- Closes a greased gear case that swings about its motor's axis and carries a robot's wheel. Left and right cases mirror each other across the line of axes.
- Datum: the wheel axis on the joint face; x toward the motor, z away from the case.
- Case: rounded at 19 mm radius about x = 0 and x = 70. Its rim has a rebate 1.2 mm deep, from 16.7 to 17.9 mm radius. Screw pilots at (30, ±14.6) and (62, ±14.6).
- At x = 0: a ball bearing 13 × 5 mm, z = 0 to 5, with up to 60 N across it. The shaft ends at z = 5.
- Gear pins of 2.5 mm at x = 22, 38 and 54, ending at z = 2. Their gears end at z = −0.6, −7.8 and −12 and must not drift.
- At x = 70: a 10.3 mm bearing hole in a wall whose face is at z = 10.5; about 25 N.
- 6,000 a year.

Bearing, pins and pivot must stay in line under load, so I mould all their seats into one lid of PA6-GF30, 3 mm thick. It is symmetrical about the line of axes, so one mould serves left and right.

The bearing is pressed in from the joint face, with 0.06 mm of interference. Its boss is closed behind, with a 0.8 mm recess so that the shaft's end does not rub. The pins' holes are blind too, which keeps the grease in. Round each pin a pillar reaches down to 0.2 mm from its gear and stops it drifting.

The pivot is a hollow stub of about 10 mm in diameter and 4.5 long. Over a 2.5 mm wall, 25 N presses it with only 1 MPa.

A lip 1.1 mm deep sits in the case's rebate as a grease trap, and four screws close the joint.

The model, in build123d:

```python
"""Gear lid. z = 0 is the case's outer face; the joint face, the brief's datum, is at z = 23."""

import math
from build123d import *

WALL = 2.5
DRAFT, LEAST_DRAFT = 1, 0.6
LEAD_IN, PRESS = 0.4, 0.06  # of seats in plastic
PLAY = 0.2
FINE, COARSE = (0.5, 16, 48), (0.8, 17, 38)  # module, pinion, wheel: three fine stages, one coarse
FINE_STEP, COARSE_STEP = (m * (a + b) / 2 for m, a, b in (FINE, COARSE))
PINS_X = [COARSE_STEP + k * FINE_STEP for k in (2, 1, 0)]
ARM = COARSE_STEP + 3 * FINE_STEP  # the arm swings about its motor's axis
GEAR_W, PINION_W, COARSE_W, GEAR_RISE = 3.5, 4.5, 7.5, 4.2
GEARS_Z = [3 + k * GEAR_RISE for k in range(3)]
CASE_X = 103
CASE_R = 19
CASE_WALL = 2.2
CASE_H = 23
LID_T = 3
CASE_LAP = 1.2
LID_SCREWS = [(x, s * 14.6) for x in (30, 62) for s in (1, -1)]
PIN_SEAT = 2.55
PIN_L = 24
PIN_Z = 1
BEARING_D = 13
BEARING_W = 5
TRUNNION_D = 10
WELL = (69.5, 128.5, -39, 92.5)  # wheel opening: x0, x1, y0, y1
UP = (Align.CENTER, Align.CENTER, Align.MIN)


def lean(height, angle=DRAFT):
    return abs(height) * math.tan(math.radians(angle))


def rods(places, z0, z1, d, mode=Mode.ADD, plane=Plane.XY):
    with Locations(*[plane.location * Pos(x, y, min(z0, z1)) for x, y in places]):
        Cylinder(d / 2, abs(z1 - z0), align=UP, mode=mode)


def holes(places, z0, z1, d, plane=Plane.XY):
    rods(places, z0, z1, d, Mode.SUBTRACT, plane)


def seats(places, mouth, floor, d):
    """Bores with a lead-in at the mouth."""
    holes(places, mouth, floor, d)
    posts(places, mouth, mouth + math.copysign(LEAD_IN, floor - mouth), d, Mode.SUBTRACT, draft=45)


def posts(places, root, tip, d, mode=Mode.ADD, plane=Plane.XY, draft=DRAFT):
    """Drafted bosses, or cored pockets; d is at the tip."""
    radii = (d / 2 + lean(tip - root, draft), d / 2)
    with Locations(*[plane.location * Pos(x, y, min(root, tip)) for x, y in places]):
        Cone(*(radii if tip > root else radii[::-1]), abs(tip - root), align=UP, mode=mode)


def drafted(sketch, root, tip, draft=DRAFT):
    """A sketch's faces, at their size at the root and drafted toward the tip."""
    solids = [Solid.extrude_taper(face, (0, 0, abs(tip - root)), draft) for face in sketch.faces()]
    return [(s if tip > root else s.mirror(Plane.XY)).translate((0, 0, root)) for s in solids]


def case_outline(r):
    with BuildSketch() as outline:
        with Locations((ARM / 2, 0)):
            SlotCenterToCenter(ARM, 2 * r)
    return outline.sketch


wheel, motor, top = [(0, 0)], [(ARM, 0)], CASE_H + LID_T
shoulder, seat = CASE_X - WELL[0] - 0.3, CASE_H + BEARING_W
cluster_tops = [z + GEAR_W + w for z, w in zip(GEARS_Z, (PINION_W, PINION_W, COARSE_W))]
with BuildPart() as lid:
    add(drafted(case_outline(CASE_R), CASE_H, top))
    extrude(Pos(0, 0, CASE_H) * (case_outline(CASE_R - 1.2) - case_outline(CASE_R - CASE_WALL + 0.05)), 0.1 - CASE_LAP)
    for x, z in zip(PINS_X, cluster_tops):
        posts([(x, 0)], CASE_H, z + PLAY, 5.4)
    posts([(x, 0) for x in PINS_X], 0, CASE_H - 2, PIN_SEAT, Mode.SUBTRACT, draft=LEAST_DRAFT)
    holes([(x, 0) for x in PINS_X], CASE_H - 2, PIN_Z + PIN_L + 0.1, PIN_SEAT)
    posts(wheel, top, seat + WALL, BEARING_D + 4)
    seats(wheel, CASE_H, seat, BEARING_D - PRESS)
    holes(wheel, seat, seat + 0.8, BEARING_D - 2)
    posts(motor, top, shoulder, TRUNNION_D + 4)
    posts(motor, shoulder, shoulder + 4.5, TRUNNION_D - 0.1)
    posts(motor, CASE_H, shoulder - WALL, TRUNNION_D - 0.5, Mode.SUBTRACT)
    posts(motor, shoulder - WALL, shoulder + 2.5, TRUNNION_D - 4.5, Mode.SUBTRACT)
    holes(LID_SCREWS, CASE_H, top, 3.1)

result = lid.part
```
